A mixer's cup is carried by a short upright shaft that stands in two ball bearings while they whirl round a 6 mm circle at 3000 rpm. Measure from the top face of the upper bearing. The bearings have 8 mm bores and, with the spacer between them, fill 16 mm downwards; an E-clip, DIN 6799 size 6, keeps the shaft in from below with 0.3 mm of play. There is a floor 19.2 mm down. A plastic carrier is moulded round the shaft from 7.8 to 24.8 mm up and must neither turn nor slip on it, and at its top an M4 screw must be able to hold a platform. The cup is pushed with 50 N, leaning up to 15 degrees, 30 mm up, and pulled off with as much. Spills run down here. Ten thousand are needed each year.

Spills reach this shaft and its bearing fit can't take plating, so it is stainless 303, turned, with the journal ground.

The journal is 8.005 mm, a light press in the inner rings. Above it a 9.5 mm body forms the shoulder that puts thrust on the upper ring. An undercut to 7.6 mm lets the grinding wheel run out there. It is also the weakest section near the load: 13 N × 30 mm over 43 mm³ is 9 MPa.

The journal runs 18.5 mm down, 0.7 short of the floor. The clip's groove is 6 mm across and 0.75 wide, and starts 16.3 mm down, which gives the 0.3 mm of play.

The body has a straight knurl of 0.8 mm pitch from 9 to 24 mm up, where the plastic grips it, against turning, and a groove 2 wide and 8 mm across stops it pulling off. On a smooth body only friction would keep the carrier from turning, and tightening the platform's screw to 2 N m puts about 420 N on that surface. The knurl's 37 grooves, 0.3 deep over 13 mm, have 144 mm² of flank to take it, so the plastic bears 3 MPa. The M4 thread is 8 mm deep from the top. Its drilled hole ends just above that groove, so the two don't weaken the same section.

The part in CadQuery (millimetres):

```python
"""Head shaft. Drawn from the shoulder that bears on the upper bearing, and knurled where the carrier grips it."""

import math
import cadquery as cq

STRUT_L = 50
BALLAST_Z = 28
PLATE_Z = BALLAST_Z + STRUT_L
SHAFT_L = 20
ECCENTRIC_H = 34.5
SHAFT_BORE_L = 13
ECCENTRIC_Z = PLATE_Z + SHAFT_L - SHAFT_BORE_L
ECCENTRIC_TOP = ECCENTRIC_Z + ECCENTRIC_H
BEARING_ID = 8
BEARING_W = 6
SPACER_L = 4
STACK, END_PLAY = 2 * BEARING_W + SPACER_L, 0.3  # the clip can't clamp the bearings
SEAT_L, HEAD_Z = STACK + END_PLAY, ECCENTRIC_TOP - END_PLAY
JOURNAL_D = BEARING_ID + 0.005
EDGE_BREAK = 0.4
UNDERCUT_D = 7.6
UNDERCUT_W = 0.7
HEAD_D, HEAD_TAIL, HEAD_THREAD, CLIP_GROOVE, CLIP_T = 9.5, 2.5, 8, 6, 0.7
KEY_Z, KEY_W, KEY_D, CLIP_W = 11, 2, 8, CLIP_T + 0.05  # grooves for the carrier and the clip
KNURL_Z, KNURL_L, KNURL_TEETH, KNURL_DEPTH = 9, 15, 37, 0.3  # straight, 0.8 pitch, so that the carrier can't turn
POST_TOP = 144
HEAD_L = POST_TOP - HEAD_Z
PITCH, RUN_OUT = {2: 0.4, 3: 0.5, 4: 0.7, 5: 0.8}, 3


def tan(degrees):
    return math.tan(math.radians(degrees))


def revolved(*points):
    return cq.Workplane("XZ").polyline(points).close().revolve(360, (0, 0, 0), (0, 1, 0))


def ring(bore, outside, length):
    return cq.Workplane("XY").circle(outside / 2).circle(bore / 2).extrude(length)


def tapped(d, depth):
    """A blind coarse thread, down from z = 0, and the drilled hole beyond it."""
    core, end = (d - PITCH[d]) / 2, -depth - RUN_OUT * PITCH[d]
    return revolved((0, 0), (d / 2, 0), (d / 2, -depth), (core, -depth), (core, end), (0, end - core * tan(31)))


head = cq.Workplane("XY").circle(HEAD_D / 2).extrude(HEAD_L)
journal = cq.Workplane("XY").circle(JOURNAL_D / 2).extrude(-(STACK + HEAD_TAIL))
shaft = head.union(journal).faces("<Z").edges().chamfer(EDGE_BREAK)
for z, d, width in ((-SEAT_L - CLIP_W, CLIP_GROOVE, CLIP_W), (-UNDERCUT_W, UNDERCUT_D, UNDERCUT_W), (KEY_Z, KEY_D, KEY_W)):
    shaft = shaft.cut(ring(d, 2 * HEAD_D, width).translate((0, 0, z)))
shaft = shaft.cut(tapped(4, HEAD_THREAD).translate((0, 0, HEAD_L)))  # for the platform's screw
knurl = cq.Workplane("XY").polarArray(HEAD_D / 2, 0, 360, KNURL_TEETH).polygon(4, 2 * KNURL_DEPTH).extrude(KNURL_L)
shaft = shaft.cut(knurl.translate((0, 0, KNURL_Z)))

result = shaft
```
